- Carries mixed water from a tap's swivel sleeve to its outlet head.
- Datum: the tap's axis at worktop height.
- Sleeve: 46 mm outside, from height 5.5 to 34, with an 8 mm water port at height 19.75. The joint must surround the port without entering the sleeve.
- Outlet head: its rear face is centred 206.3 mm out and 161.1 mm up, and looks back down a 15 degree slope. It is a 28 x 12 mm flat oval, to be met flush, with a 25.2 x 9.2 mm spigot, 4.5 mm long, for brazing.
- Lever above: underside at height 116, 83 mm out. Fingers must fit between.
- 50 N down, 224 mm out, with no lasting bend.
- Water to 70 °C; bright, cleanable outside.
- 50,000 needed each year.

One section from end to end lets the spout be plain drawn tube, flat oval to match the head. Brass C260 is ductile enough to bend, and it brazes and plates. With a 1.5 mm wall the lean gives 50 N x 201 mm / 338 mm³ = 30 MPa at the root.

The root is coped to the 46 mm sleeve at height 20.5, where the tube's opening covers the port. From there it rises straight at 39.3 degrees and makes a single bend of 75 mm radius to the head's 15 degrees. That leaves about 38 mm of height under the lever's tip.

Only about 1.5 mm of straight follows the bend, so the spigot reaches into bent tube, which goes out of shape. The mouth is therefore milled to 25.4 x 9.4 mm, 5 mm deep. This leaves a 1.3 mm wall and an even 0.1 mm gap for the braze.

CAD program (CadQuery, mm):

```python
"""Spout tube."""

from math import cos, radians, sin, tan
import cadquery as cq

AERATOR_H = 8
BODY_D = 46
BODY_TOP = 73
REACH, SPOUT_HEIGHT = 224, 149  # middle of the aerator's mouth
TUBE_W, TUBE_H = 28, 12  # one flat-oval section from root to head
TUBE_WALL = 1.5
COPE_STOCK = 13
ROOT_Z, RISE, TILT, BEND_R = 20.5, 39.3, 15, 75
NOSE_DROP = 2.3
STUB_L = 14
NOSE_MID = NOSE_DROP + TUBE_H / 2
LAP_WALL, LAP_L = 1.3, 5  # the tube's mouth reaches into the bend, so it is sized for the spigot after bending
OUTLET = cq.Location((-REACH, 0, SPOUT_HEIGHT), (0, 1, 0), TILT) * cq.Location((0, 0, AERATOR_H))
TUBE_ROOT = cq.Vector(-BODY_D / 2, 0, ROOT_Z)
TUBE_END = cq.Vector(*(OUTLET * cq.Location((STUB_L, 0, NOSE_MID))).toTuple()[0])
TUBE_WAY, END_WAY = (cq.Vector(-cos(radians(a)), 0, sin(radians(a))) for a in (RISE, TILT))
TUBE_KNEE = TUBE_ROOT + TUBE_WAY * ((TUBE_END - TUBE_ROOT).cross(END_WAY).y / TUBE_WAY.cross(END_WAY).y)
TUBE_START = TUBE_ROOT - TUBE_WAY * COPE_STOCK  # the sawn end, before it is coped

BEND_L = BEND_R * tan(radians(RISE - TILT) / 2)  # from the knee to either end of the bend
BEND_START = TUBE_KNEE - TUBE_WAY * BEND_L
BEND_END = TUBE_KNEE + END_WAY * BEND_L

path = (
    cq.Workplane("XZ")
    .moveTo(TUBE_START.x, TUBE_START.z)
    .lineTo(BEND_START.x, BEND_START.z)
    .tangentArcPoint((BEND_END.x, BEND_END.z), relative=False)
    .lineTo(TUBE_END.x, TUBE_END.z)
)
tube = (
    cq.Workplane(cq.Plane(TUBE_START, (0, 1, 0), TUBE_WAY))
    .slot2D(TUBE_W, TUBE_H)
    .slot2D(TUBE_W - 2 * TUBE_WALL, TUBE_H - 2 * TUBE_WALL)
    .sweep(path)
)
tube = tube.cut(cq.Workplane("XY").circle(BODY_D / 2).extrude(BODY_TOP))  # coped to the sleeve
seat = (  # straight seat for the head's spigot
    cq.Workplane(cq.Plane(TUBE_END, (0, 1, 0), END_WAY))
    .slot2D(TUBE_W - 2 * LAP_WALL, TUBE_H - 2 * LAP_WALL)
    .extrude(-LAP_L)
)
tube = tube.cut(seat)

result = tube
```
